Chassis of a toy robot, 20,000 a year. Datum: floor on the body's axis; x left, y back, z up, in mm.

- Shell: lip of radius 32.4 to 33.3, 1.4 deep below z 13, with a 3 wide keyway at the back; 4.6 screw bosses end at (±25.3, 4.8, 48.8).
- Frame: 5 mm legs end at (±18.2, −18.5, 9) and (±14.3, 24, 10.9), up to 31 N each.
- Wheels: axes through (±21.6, −7, 9.1), down and outward, 35° from vertical. Journal 5.4; thrust feet 4.5 beyond that point, retaining ring 2.9. Tread crest radius 8.2, its centre 1.1 beyond that point; 42 N each.
- Motors: 12 (along y) × 10 × 24, coaxial, faces 3.3 behind that point.
- Reader shroud: 9.6 barrel, 7 nose, shoulder at z 4, on the axis; 1.6 key 58° left of the back.
- Speaker: 25 × 14, face at (0, −23.1, 12.2).

It provides the third floor contact, behind, crosses 2 mm edges, and falls back from a forward nod. Centre of mass: (0, 0.4, 31.6).

The leaning axles invite angled slides in the mould. I avoid them: black ABS, injection moulded in one straight pull, with each 1.4 mm bearing wall parted at half its depth and relieved where the pull can't follow.

The dish is 1.6 mm thick, with 1.2 mm ribs inside. Each motor lies on two sloping ribs, between two cheeks and against two front stops. Pillars 7 mm across rise to z 49.6; the shell's bosses nest 0.8 mm deep in them, and the screws come up from below. Sockets 1.8 mm deep locate the frame's legs.

The third contact is a hollow skid, 16 mm across, with a 6 mm tip radius. Its 20° ramp reaches just over 2 mm high, so it rides up a board's edge.

A glide under the front, 5.8 mm up, lands at 15° of nod. Balance is at atan(7.4 / 23.4) = 17.5°, so the robot falls back.

The model, in build123d:

```python
"""Base."""

from math import copysign, cos, radians, sin, sqrt, tan
from build123d import *

DRAFT = 0.6
LEAD = 0.3  # lead-in of bores, seats and spigots
RIB = 1.2
PLAY = 0.15  # a side, between mouldings
CLEAR_D = 2.2
BOSS_D = 4.6
WELL_D = 4.6
SCREW_FLOOR = 1.4
RIM_R, RIM_Z, SEAM_Z = 35, 12.3, 13
BEAD_ROOT = (34.2, 11.2)
BAND_R, BAND_FILLET = 33.8, 1.5
DISH_R, BELLY_Z, BASE_WALL = 80, 2.1, 1.6
BLISTER_AT, BLISTER_R = (14.3, -7.5, 7.5), 5
FRONT_LEG = (18.2, -18.5, 7.6)  # x, y and the seat of its screw's head
REAR_LEG = (14.3, 24, 9.5)
LEG_D, LEG_SOCKET_H = 5, 1.8
SOUND_WELLS, SOUND_WELL_R, SOUND_WELL = (22, -22), 28.7, (8.4, 4.4)  # bearings from the front, radius, size
GRILLE_Z, GRILLE_SLOT, GRILLE_AT = 9.6, (3.8, 1.6), (1.8, 0.8)  # a slot in each well, toward the speaker's middle
GLIDE_Y, GLIDE_D, GLIDE_Z, GLIDE_FILLET = -26.6, 11, 5.8, 2.6  # lands at 15 degrees of nod, short of the balance point, so the robot falls back
GLIDE_CORE_Y, GLIDE_CORE_D = -25, 7
SKID_Y, SKID_D, SKID_TIP_R, SKID_RAMP, SKID_FILLET = 23.5, 16, 6, 20, 1.8  # its ramp rides up the edge of a 2 mm board
PILLAR_SPOTS = [(25.3, 4.8), (-25.3, 4.8)]
PILLAR_D, PILLAR_TOP, PILLAR_NEST = 7, 49.6, 0.8
KEY_W = 3  # clocks the shell on the base
BALL_X, BALL_Y, BALL_R = 21.6, -7, 8.7
LEAN = 35  # of the wheel's axis from the vertical
POD_END, WHEEL_BACK = 5.7, 6  # from the ball's centre, along the axis
POD_WALL, POD_FLOOR, THRUST_Z, THRUST_D = 1.5, 3.1, 4.5, 10  # the wall between the last two heights is the wheel's bearing
JOURNAL_D, JOURNAL_PLAY = 5.4, 0.25
TREAD_RIB_R = 8.2
TREAD_RIB_SHIFT = 1.1
WHEEL_END_PLAY = 0.2
MOTOR_W = 12
MOTOR_T = 10
MOTOR_L = 24
MOTOR_BACKSET = 3.3  # of its front face behind the ball's centre
CRADLE_RIB_Y, CRADLE_RIB, CRADLE_TOP = 2.2, (3.6, 18), 25.3  # the ribs reach on under the foam pad, so that it holds the motor flat
CRADLE_CHEEK = (10, 22.2, 17)  # from x, to x, top
MOTOR_STOP_X, MOTOR_STOP_Y = 17, 4.6  # the wheel's ring passes between the two stops
BUTTRESS_X, BUTTRESS_L, BUTTRESS_TOP = 16.5, 4.6, 14
FOOT_R = 34.2
TOP_Z = 61.7
SHELL_WALL, LIP_T, LIP_H = 1.8, 0.9, 1.4
SHROUD_D = 9.6
SHROUD_NOSE_D = 7
SHROUD_SEAT_Z = 4
SHROUD_SOCKET_TOP = 9
SHROUD_KEY_W = 1.6
SPEAKER, SPEAKER_Y, SPEAKER_Z = (25, 14), -23.1, 12.2
SPEAKER_RIM_H = 2.2
SPEAKER_H = 4.8
SPEAKER_LEDGE = 1.2
FLEX_BEARING = 122
BALL_Z = TREAD_RIB_R + TREAD_RIB_SHIFT * cos(radians(LEAN))
LEGS = [((side * x, y), seat, seat + SCREW_FLOOR) for x, y, seat in (FRONT_LEG, REAR_LEG) for side in (1, -1)]  # place, screw's seat, foot
SHELL_BOSS_Z = PILLAR_TOP - PILLAR_NEST
SHELL_SCREW_Z = SHELL_BOSS_Z - SCREW_FLOOR
BORE_R = FOOT_R - SHELL_WALL
CHEEK_Y = MOTOR_W / 2 + PLAY + RIB / 2
RING_Z = POD_FLOOR - WHEEL_END_PLAY
BEARING_MIDDLE = (POD_FLOOR + THRUST_Z) / 2
LEFT_AXLE = Plane((BALL_X, BALL_Y, BALL_Z), x_dir=(0, 1, 0), z_dir=(sin(radians(LEAN)), 0, -cos(radians(LEAN))))
READER_PLACE = Rot(0, 0, FLEX_BEARING - 180)  # turns the shroud's keyway to 58 degrees left of the back
ON_FLOOR = (Align.CENTER, Align.CENTER, Align.MIN)


def lean_out(height, angle=DRAFT):
    return abs(height) * tan(radians(angle))


def dish_z(r, inset=0):
    return BELLY_Z + DISH_R - sqrt((DISH_R - inset) ** 2 - r**2)


def round_the_axis(bearing, r, z):
    """A place whose -y points outward."""
    return Rot(0, 0, bearing) * Pos(0, -r, z)


def turned(*points):
    """A body of revolution about z, from (r, z) corners."""
    with BuildPart() as body:
        with BuildSketch(Plane.XZ):
            Polygon(*points, align=None)
        revolve(axis=Axis.Z)
    return body.part


def peg(d, tip, root, lead=0, draft=DRAFT):
    """A drafted boss or core pin, d across at its tip."""
    nose = [(d / 2 - lead, tip), (d / 2, tip + (lead if root > tip else -lead))] if lead else [(d / 2, tip)]
    return turned((0, tip), *nose, (d / 2 + lean_out(root - tip, draft), root), (0, root))


def bore(d, floor, mouth, lead=LEAD):
    """A hole, d across at its floor, with a lead-in at its mouth."""
    r = d / 2 + lean_out(mouth - floor)
    return turned((0, floor), (d / 2, floor), (r, mouth - (lead if mouth > floor else -lead)), (r + lead, mouth), (0, mouth))


def blade(length, width, tip, root, corner=0, lead=0):
    """A drafted rib or pocket, length along x and width along y at its tip."""
    with BuildPart() as rib:
        for z, grow in ((tip, 0), (root, lean_out(root - tip))):
            with BuildSketch(Plane.XY.offset(z)):
                if corner:
                    RectangleRounded(length + 2 * grow, width + 2 * grow, corner + grow)
                else:
                    Rectangle(length + 2 * grow, width + 2 * grow)
        loft(ruled=True)
        if lead:
            chamfer(rib.edges().group_by(Axis.Z)[-1 if tip > root else 0].filter_by(Axis.X), lead)
    return rib.part


def oval(size, out, tip, root):
    """A long round of that size, grown by out, drafted from tip to root."""
    with BuildPart() as body:
        for z, grow in ((tip, out), (root, out + lean_out(root - tip))):
            with BuildSketch(Plane.XY.offset(z)):
                SlotOverall(size[0] + 2 * grow, size[1] + 2 * grow)
        loft(ruled=True)
    return body.part


def pods(inset, end, rise=0):
    """Both pods: half balls, cut off at end along the wheels' axes, and carried up by rise."""
    r = BALL_R - inset
    with BuildPart() as pod:
        with BuildSketch(Plane.XZ):
            with BuildLine():
                CenterArc((0, 0), r, -90, 90)
                Polyline((r, 0), *([(r + lean_out(rise, 2), rise)] if rise else []), (0, rise), (0, -r))
            make_face()
        revolve(axis=Axis.Z)
        split(bisect_by=Plane(LEFT_AXLE.z_dir * end, z_dir=LEFT_AXLE.z_dir), keep=Keep.BOTTOM)
    left = Pos(LEFT_AXLE.origin) * pod.part
    return [left, left.mirror(Plane.YZ)]


def pod_mouths():
    """Both wheels' recesses and bearing bores, relieved where the straight pull can't reach."""
    r = (JOURNAL_D + JOURNAL_PLAY) / 2
    flare = (WHEEL_BACK - THRUST_Z) * tan(radians(LEAN + 2 * DRAFT))
    with BuildPart() as mouth:
        with Locations(LEFT_AXLE.location):
            add(turned((0, RING_Z), (r, RING_Z), (r, THRUST_Z), (THRUST_D / 2, THRUST_Z), (THRUST_D / 2 + flare, WHEEL_BACK), (0, WHEEL_BACK)))
        with BuildSketch(Plane.XY.offset(BALL_Z)):
            with Locations((LEFT_AXLE.offset(BEARING_MIDDLE).origin.X, BALL_Y)):
                Ellipse(r * cos(radians(LEAN)) + 0.05, r + 0.1)
        extrude(amount=-BALL_Z)
    return [mouth.part, mouth.part.mirror(Plane.YZ)]


def skid(inset):
    """The rear skid, a blunt cone, or the room inset from it."""
    r, top = SKID_D / 2 - inset, BEAD_ROOT[1]
    with BuildPart() as body:
        with BuildSketch(Plane.XZ) as outline:
            with BuildLine():
                tip = CenterArc((0, SKID_TIP_R), SKID_TIP_R - inset, -90, SKID_RAMP)
                corner_z = (tip @ 1).Y + (r - (tip @ 1).X) * tan(radians(SKID_RAMP))
                Polyline(tip @ 1, (r, corner_z), (r + lean_out(top - corner_z, 2), top), (0, top), tip @ 0)
            make_face()
            fillet(outline.vertices().sort_by(Axis.Y)[2], SKID_FILLET - inset / 2)
        revolve(axis=Axis.Z)
    return Pos(0, SKID_Y) * body.part


def glide():
    """The low pad under the front."""
    with BuildPart() as pad:
        add(peg(GLIDE_D, GLIDE_Z, BEAD_ROOT[1], draft=2))
        fillet(pad.edges().group_by(Axis.Z)[0], GLIDE_FILLET)
    return Pos(0, GLIDE_Y) * pad.part


def glide_core():
    return Pos(0, GLIDE_CORE_Y) * peg(GLIDE_CORE_D, GLIDE_Z + BASE_WALL, SPEAKER_Z, LEAD)


def within_base_wall(top):
    """All that lies above the middle of the base's wall, up to top."""
    r = BORE_R + LIP_T / 2 + 0.5
    with BuildPart() as room:
        with BuildSketch(Plane.XZ):
            with BuildLine():
                RadiusArc((0, dish_z(0, BASE_WALL / 2)), (r, dish_z(r, BASE_WALL / 2)), BASE_WALL / 2 - DISH_R)
                Polyline((r, dish_z(r, BASE_WALL / 2)), (r, SEAM_Z - LIP_H - 0.4), (r + 0.5, SEAM_Z - LIP_H - 0.2), (r + 0.5, top), (0, top), (0, dish_z(0, BASE_WALL / 2)))
            make_face()
        revolve(axis=Axis.Z)
        add(pods(POD_WALL / 2, BEARING_MIDDLE, SEAM_Z - BALL_Z))
    return room.part


def base_fittings():
    """What stands on the inside of the base."""
    with BuildPart() as fittings:
        # motor cradles: two sloping ribs, two stops and two cheeks each
        with Locations(*[(sum(CRADLE_RIB) / 2, BALL_Y + side * CRADLE_RIB_Y) for side in (1, -1)]):
            add(blade(CRADLE_RIB[1] - CRADLE_RIB[0], RIB, CRADLE_TOP, 0))
        with Locations(LEFT_AXLE.location * Pos(0, -MOTOR_T / 2)):
            Box(MOTOR_W, 2 * MOTOR_L, 2 * MOTOR_L, align=(Align.CENTER, Align.MIN, Align.CENTER), mode=Mode.SUBTRACT)
        with BuildPart():
            with Locations(*[(MOTOR_STOP_X, BALL_Y + side * (MOTOR_STOP_Y + CHEEK_Y) / 2) for side in (1, -1)]):
                add(blade(RIB, CHEEK_Y - MOTOR_STOP_Y, SEAM_Z, 0))
            split(bisect_by=LEFT_AXLE.offset(-MOTOR_BACKSET))
        # full round of the wheel's bearing wall
        with Locations(LEFT_AXLE.offset(POD_FLOOR).location):
            Cylinder(THRUST_D / 2 + RIB / 2, THRUST_Z - POD_FLOOR, align=ON_FLOOR)
        x0, x1, top = CRADLE_CHEEK
        with Locations(*[((x0 + x1) / 2, BALL_Y + side * CHEEK_Y) for side in (1, -1)]):
            add(blade(x1 - x0, RIB, top, 0, lead=LEAD))
        # The cheeks lean on a buttress behind, and on the leg's socket in front.
        with Locations((BUTTRESS_X, BALL_Y + CHEEK_Y + BUTTRESS_L / 2)):
            add(blade(RIB, BUTTRESS_L, BUTTRESS_TOP, 0))
        (x, y), _, foot = LEGS[0]
        with Locations((x, (y + BALL_Y - CHEEK_Y) / 2)):
            add(blade(LEG_D, BALL_Y - CHEEK_Y - y, foot + LEG_SOCKET_H, 0))
        mirror(about=Plane.YZ)
        # speaker seat, over the cups of the sound wells
        with Locations((0, SPEAKER_Y)):
            add(oval(SPEAKER, PLAY + RIB, SPEAKER_Z + SPEAKER_RIM_H, 0))
            add(oval(SPEAKER, -SPEAKER_LEDGE - PLAY, 0, SPEAKER_Z), mode=Mode.SUBTRACT)
            add(oval(SPEAKER, PLAY, SPEAKER_Z, SPEAKER_Z + SPEAKER_H), mode=Mode.SUBTRACT)
        with Locations(*[round_the_axis(bearing, SOUND_WELL_R, 0) for bearing in SOUND_WELLS]):
            add(oval(SOUND_WELL, RIB, GRILLE_Z + RIB, 0))
        # sockets of the frame's legs, the shell's pillars
        for spot, _, foot in LEGS:
            with Locations(spot):
                add(peg(LEG_D + 2 * RIB, foot + LEG_SOCKET_H, 0))
        with Locations(*PILLAR_SPOTS):
            add(peg(PILLAR_D, PILLAR_TOP, 0))
        add(within_base_wall(TOP_Z), mode=Mode.INTERSECT)
    return fittings.part


step_r, step_z = BORE_R + LIP_T + PLAY, SEAM_Z - LIP_H - 0.1
bead_r = SEAM_Z - RIM_Z
with BuildPart() as base:
    # dish, band and rim bead
    with BuildSketch(Plane.XZ) as outline:
        with BuildLine():
            RadiusArc((0, BELLY_Z), (BAND_R, dish_z(BAND_R)), -DISH_R)
            Line((BAND_R, dish_z(BAND_R)), BEAD_ROOT)
            bead = CenterArc((RIM_R - bead_r, RIM_Z), bead_r, -40, 130)
            Line(BEAD_ROOT, bead @ 0)
            Polyline(bead @ 1, (0, SEAM_Z), (0, BELLY_Z))
        make_face()
        fillet(outline.vertices().sort_by(Axis.Y)[1], BAND_FILLET)
    revolve(axis=Axis.Z)
    add(pods(0, POD_END))
    add([skid(0), glide()])
    with Locations(*[(side * BLISTER_AT[0], *BLISTER_AT[1:]) for side in (1, -1)]):
        Sphere(BLISTER_R, arc_size2=0, align=None)
    # the hollow, with the step for the shell's lip
    with BuildSketch(Plane.XZ):
        with BuildLine():
            floor = RadiusArc((0, dish_z(0, BASE_WALL)), (BORE_R, dish_z(BORE_R, BASE_WALL)), BASE_WALL - DISH_R)
            Polyline(floor @ 1, (BORE_R + PLAY, step_z), (step_r, step_z), (step_r, SEAM_Z - LEAD), (step_r + LEAD, SEAM_Z), (0, SEAM_Z), floor @ 0)
        make_face()
    revolve(axis=Axis.Z, mode=Mode.SUBTRACT)
    add(pods(POD_WALL, POD_FLOOR, SEAM_Z - BALL_Z), mode=Mode.SUBTRACT)
    add([skid(BASE_WALL), glide_core()], mode=Mode.SUBTRACT)
    with Locations((0, step_r, step_z)):
        Box(KEY_W - 2 * PLAY, 2 * LIP_T, LIP_H - LEAD, align=ON_FLOOR)
    add(base_fittings())
    add(pod_mouths(), mode=Mode.SUBTRACT)
    # sound wells and their slots
    for bearing in SOUND_WELLS:
        with Locations(round_the_axis(bearing, SOUND_WELL_R, 0)):
            add(oval(SOUND_WELL, 0, GRILLE_Z, 0), mode=Mode.SUBTRACT)
            with Locations((copysign(GRILLE_AT[0], -bearing), GRILLE_AT[1])):
                add(oval(GRILLE_SLOT, 0, GRILLE_Z + RIB, GRILLE_Z), mode=Mode.SUBTRACT)
    # screw wells
    for spot, seat, foot in LEGS:
        with Locations(spot):
            add(peg(WELL_D, seat, 0), mode=Mode.SUBTRACT)
            add(bore(LEG_D + 2 * PLAY, foot, foot + LEG_SOCKET_H), mode=Mode.SUBTRACT)
            Cylinder(CLEAR_D / 2, foot, align=ON_FLOOR, mode=Mode.SUBTRACT)
    with Locations(*PILLAR_SPOTS):
        add(peg(WELL_D, SHELL_SCREW_Z, 0), mode=Mode.SUBTRACT)
        add(bore(BOSS_D + 2 * PLAY, SHELL_BOSS_Z, PILLAR_TOP), mode=Mode.SUBTRACT)
        Cylinder(CLEAR_D / 2, PILLAR_TOP, align=ON_FLOOR, mode=Mode.SUBTRACT)
    # the shroud's socket, with its window, seat and keyway
    Cylinder(SHROUD_NOSE_D / 2 + PLAY, SHROUD_SEAT_Z, align=ON_FLOOR, mode=Mode.SUBTRACT)
    with BuildPart():
        add(peg(SHROUD_D + 2 * (PLAY + RIB), SHROUD_SOCKET_TOP, BELLY_Z + BASE_WALL / 2), rotation=(0, 0, 90))
        Cylinder(SHROUD_NOSE_D / 2 + PLAY, SHROUD_SOCKET_TOP, align=ON_FLOOR, mode=Mode.SUBTRACT)
    add(bore(SHROUD_D + PLAY, SHROUD_SEAT_Z, SHROUD_SOCKET_TOP), mode=Mode.SUBTRACT)
    with Locations(READER_PLACE * Pos(0, SHROUD_D / 2, SHROUD_SOCKET_TOP)):
        Box(SHROUD_KEY_W + 2 * PLAY, 4 * RIB, 2 * SHROUD_KEY_W, mode=Mode.SUBTRACT)

result = base.part
```
